A plate washer's tray slides in and out on a single round guide rod. We need that rod, 200 a year.

- Two supports hold it, each 10 mm thick, with 229 mm between their inner faces. A set screw in each presses on it. Their bores will be reamed to suit the rod.
- A guide block runs on it on two dry polymer bushes, 52 mm apart; they are stocked for 6, 8 and 10 mm rods.
- A hand presses the tray with 10 N, 165 mm ahead of the block's centre. The block's centre is then 36 mm from the front support's inner face.
- Bending of the rod may let the tray dip by no more than 0.4 mm at the hand.
- Wash liquid may splash on it.

Stiffness sets the diameter. The hand's moment is 10 × 165 = 1,650 N·mm. Taken as a couple at one point, 36 mm along a 229 mm span, it turns an 8 mm rod by M(L² − 3aL + 3a²)/(3EIL) = 0.0019 rad, or 0.32 mm at the hand. A 6 mm rod has under a third of the stiffness and fails. Stress is only 1,650 / 49.5 = 33 MPa.

The rod is stainless 420, which resists splashes and can be hardened, so the dry bushes run on a surface that hardly wears. It is faced and chamfered on the lathe, hardened, then ground to 7.96 mm, which leaves 0.04 mm of running play in an 8 mm bore. At 249 mm long it ends flush with the outer faces of both supports. The 0.5 mm chamfers let it enter the bushes without cutting them. It has no flats, threads or steps, so one grinding pass finishes it.

The model, in CadQuery:

```python
"""Tray rod."""

import cadquery as cq

FOOT_H = 10
T = 1.2
FLOOR = FOOT_H + T
TRAY_OUT = -51
TRAY_IN = 110
BED_T = 6
SEAT_DEPTH = 1
WASHER_H = 0.8
LEVEL_NUT_H, LEVEL_GAP = 2, 1.2  # nuts that carry the mechanism's base plate: their thickness, and their gap above the housing's floor
BED = FLOOR + LEVEL_GAP + LEVEL_NUT_H + WASHER_H + BED_T
ROD_X = 24
ROD_D = 8
ROD_CHAMFER = 0.5
RUN_PLAY = 0.04
BLOCK_Y = 151
BLOCK_L = 60
BUSH_FLANGE = 1
BUFFER_T = 3
SUPPORT_T = 10
BUFFER_YS = (BLOCK_Y + TRAY_OUT - BLOCK_L / 2 - BUSH_FLANGE - BUFFER_T, BLOCK_Y + TRAY_IN + BLOCK_L / 2 + BUSH_FLANGE)
SUPPORTS = [(ROD_X, y, BED - SEAT_DEPTH) for y in (BUFFER_YS[0] - SUPPORT_T / 2, BUFFER_YS[1] + BUFFER_T + SUPPORT_T / 2)]
ROD_L = SUPPORTS[1][1] - SUPPORTS[0][1] + SUPPORT_T

rod = (
    cq.Workplane("XY")
    .circle((ROD_D - RUN_PLAY) / 2)
    .extrude(ROD_L)
    .edges("%CIRCLE")
    .chamfer(ROD_CHAMFER)
)

result = rod
```
